The last belt of a robot's tool-rotation drive ends on a 10 mm shaft in the wrist pivot, and this pulley must turn that shaft at 1/2.5 of the speed of a 16-tooth pulley. The datum is the outer face of the shaft's 10 × 26 mm ball bearing. A fixed lip with a 22 mm hole covers the first 2 mm. The belt, HTD 5M and 9 mm wide, runs from 4 to 13 mm, and the other pulley keeps it from wandering inward. A 3 mm key lies between 7 and 17 mm and stands 1.2 mm out of the shaft. The shaft ends at 18.5 mm, with an M4 thread for an end screw and a 12 mm washer. A cover begins at 24 mm, and 40 mm of radius is free as far as 17 mm. Peak torque is 5.6 N m at up to 450 rpm, reversing. We need 300 a year.

The ratio asks for 16 × 2.5 = 40 teeth, which is 62.5 mm over the tips. The torque decides the material. The key sees 5.6 / 0.005 = 1,120 N on about 7 × 1.2 mm of flank, or 133 MPa, reversing. 7075-T6 bears that at a fraction of steel's weight out at the wrist. The blank is turned, the teeth are milled and the keyway is broached.

A nose of 14.5 mm passes through the fixed lip and rests on the bearing's inner ring only. It is 3 mm long, so the toothed part clears the lip by 1 mm.

The teeth are 11 mm wide for the 9 mm belt. One flange, 1 mm thick and 67.5 mm across, stands on the outer side, since the other pulley guards the inner.

The 24 mm hub ends at 19 mm, half a millimetre past the shaft. The end washer therefore presses on the hub and clamps pulley and bearing ring together, and no set screw is needed.

The part in FreeCAD (millimetres):

```python
"""Twist pulley. The teeth begin at z = 0, which lies 3 mm outside the bearing's outer face; +z points to the cover."""

import math
import FreeCAD as App
import Part
from FreeCAD import Vector


def polar(radius, angle, centre=Vector(0, 0, 0)):
    return centre + Vector(radius * math.cos(math.radians(angle)), radius * math.sin(math.radians(angle)), 0)


KEYS = {10: (3, 1.4)}  # shaft: width, height above it (DIN 6885)
BELT_PITCH = 5
PULLEY_FACE = 11
GROOVE_DEPTH, GROOVE_ROOT, GROOVE_TIP, GROOVE_FLARE = 2.2, 1.6, 0.5, 6  # of an HTD 5M pulley: depth, the two radii, and the flanks' angle


def pulley_d(teeth):
    return round(teeth * BELT_PITCH / math.pi - 1.14, 1)


def pulley_blank(teeth):
    """The tips are milled with the grooves."""
    return pulley_d(teeth) + 0.2


TWIST_PULLEYS = (18, 48, 16, 40)
OUTER_BELT = 75
SHAFT_D = 10
MITRE_SHAFT_END = 90.5


def turn(bore, nose_d, nose, teeth_d, flange_d, hub, hub_end, edge):
    """Revolves the blank about z, with its corners chamfered."""
    r, nose_r, teeth_r, flange_r, hub_r = bore / 2, nose_d / 2, teeth_d / 2, flange_d / 2, hub / 2
    flange_end = PULLEY_FACE + 1
    profile = [
        (r + edge, -nose), (nose_r - edge, -nose), (nose_r, -nose + edge), (nose_r, 0),
        (teeth_r - edge, 0), (teeth_r, edge), (teeth_r, PULLEY_FACE),
        (flange_r - edge, PULLEY_FACE), (flange_r, PULLEY_FACE + edge),
        (flange_r, flange_end - edge), (flange_r - edge, flange_end),
        (hub_r, flange_end), (hub_r, hub_end - edge), (hub_r - edge, hub_end),
        (r + edge, hub_end), (r, hub_end - edge), (r, -nose + edge),
    ]
    points = [Vector(x, 0, z) for x, z in profile]
    face = Part.Face(Part.makePolygon(points + points[:1]))
    return face.revolve(Vector(0, 0, 0), Vector(0, 0, 1), 360)


def keyway(bore, start, end):
    """A key's way on the +x side of a shaft about z."""
    width, height = KEYS[bore]
    return Part.makeBox(height + 1, width, end - start, Vector(bore / 2 - 1, -width / 2, start))


def groove_form(teeth, angle):
    """The arcs of the groove that lies at an angle: a tip, the root, the next tip."""
    rim = pulley_d(teeth) / 2
    root = rim - GROOVE_DEPTH + GROOVE_ROOT
    aside = GROOVE_ROOT + GROOVE_TIP - root * math.sin(math.radians(GROOVE_FLARE))
    lean = GROOVE_FLARE + math.degrees(math.asin(aside / (rim - GROOVE_TIP)))
    half = 180 / teeth
    flank = 90 - GROOVE_FLARE
    middle = (flank - half) / 2
    arcs = [
        (polar(rim - GROOVE_TIP, angle - lean), GROOVE_TIP, (-half, middle, flank)),
        (polar(root, angle), GROOVE_ROOT, (flank - 180, 180, 180 - flank)),
        (polar(rim - GROOVE_TIP, angle + lean), GROOVE_TIP, (-flank, -middle, half)),
    ]
    return [[polar(r, angle + a, centre) for a in angles] for centre, r, angles in arcs]


def grooves(teeth, start):
    """What is cut between the teeth of an HTD 5M pulley."""
    arcs = [arc for k in range(teeth) for arc in groove_form(teeth, 360 * k / teeth)]
    edges = []
    for arc, following in zip(arcs, arcs[1:] + arcs[:1]):
        edges.append(Part.Arc(*arc).toShape())
        edges.append(Part.LineSegment(arc[2], following[0]).toShape())
    toothed = Part.Face(Part.Wire(edges)).extrude(Vector(0, 0, PULLEY_FACE))
    toothed.translate(Vector(0, 0, start))
    return Part.makeCylinder((pulley_d(teeth) + 1) / 2, PULLEY_FACE, Vector(0, 0, start)).cut(toothed)


def pulley(teeth, bore, hub, hub_end, nose):
    """Teeth from z = 0, then a flange and a hub, keyed on +x. The shaft's end screw clamps the nose to a bearing."""
    blank = turn(bore, bore + 4.5, nose, pulley_blank(teeth), pulley_d(teeth) + 5, hub, hub_end, 0.3)
    part = blank.cut(grooves(teeth, 0))
    part = part.cut(keyway(bore, -nose, hub_end))
    return part.removeSplitter()


result = pulley(TWIST_PULLEYS[3], SHAFT_D, 24, MITRE_SHAFT_END + 0.5 - OUTER_BELT, 3)
Part.show(result)
```
